- What it does: two of these stand side by side on a fork, 48 apart. They stop the pallet and shield a pallet switch between them.
- Datum: the fork's top face at the line where the pallet must stop. The fork is hardened and falls 1° toward the mast.
- A 4 mm steel saddle bridges the fork at height 67 to 71. It has an opening 60 wide and 48 deep, starting at the stop line, and passes the push on.
- The switch needs two M5 fixing points, 28 behind the line, at heights 121 and 156. Its flap hinges 7 behind the line at 176 and folds in between the pair.
- A bent cover closes the pair's back and top.
- Push: if the truck drives one fork's stop against a blocked pallet, 1.4 kN on each cheek, at height 11.
- 400 a year.

This is a flat shield loaded in its own plane, so I laser-cut it from 6 mm S355 and weld it into the saddle.

Two cheeks of 6 fill the saddle's opening: 48 + 2 × 6 = 60. The cheek is 48 deep, like the opening, and its front edge is straight and upright on the stop line. Its foot is cut to the fork's 1° slope, so it stands on the blade without being welded to the hardened fork.

The pallet pushes at 11 and the saddle holds at 69: 1,430 N × 58 = 83 N m. Across 48 × 6 the modulus is 2,304 mm³, so the stress is 36 MPa.

The plate rises to 219 at the front, well over the flap's hinge, and slopes down toward the rear for the cover. Two 5.5 holes take the switch's screws. Every cheek has them, so one piece fits either side.

The part in CadQuery (millimetres):

```python
"""Stop cheek.

The origin is on the floor under the truck's load axle, and +x points from the stop line to the mast.
The brief's datum, the fork's top face at the stop line, is at x = -400, z = 513.75; y = 0 is one face of the plate.
"""

import math
import cadquery as cq

CLEAR = {3: 3.4, 4: 4.5, 5: 5.5, 6: 6.6, 8: 9, 10: 11, 12: 13.5, 16: 17.5}  # ISO 273 medium
LIFTED = 450  # the forks stand so far above their lowest place
FORK_T = 40
FORK_FACE = -185
FORK_Z = 20 + LIFTED
RAKE = 1  # the empty blades rise by so many degrees, half of what the rated load bends mast and forks at full lift
STOP_X = (-400, -352)
STOP_T = 6
STOP_Z = (585, 698, 733)
SWITCH_SCREWS = [(-372, 635), (-372, 670)]


def blade(x):
    """The height of a fork's top face over the underside of its heel."""
    return FORK_T + (FORK_FACE - x) * math.tan(math.radians(RAKE))


(nose, back), (_, cap_rear, cap_front) = STOP_X, STOP_Z

part = (
    cq.Workplane("XZ")
    .polyline([(nose, FORK_Z + blade(nose)), (back, FORK_Z + blade(back)), (back, cap_rear), (nose, cap_front)])
    .close()
    .extrude(-STOP_T)
)
part = part.edges(cq.selectors.NearestToPointSelector((back, STOP_T / 2, cap_rear))).fillet(8)
part = part.edges(cq.selectors.NearestToPointSelector((nose, STOP_T / 2, cap_front))).fillet(3)

holes = cq.Workplane("XZ").pushPoints(SWITCH_SCREWS).circle(CLEAR[5] / 2).extrude(-STOP_T)

result = part.cut(holes)
```
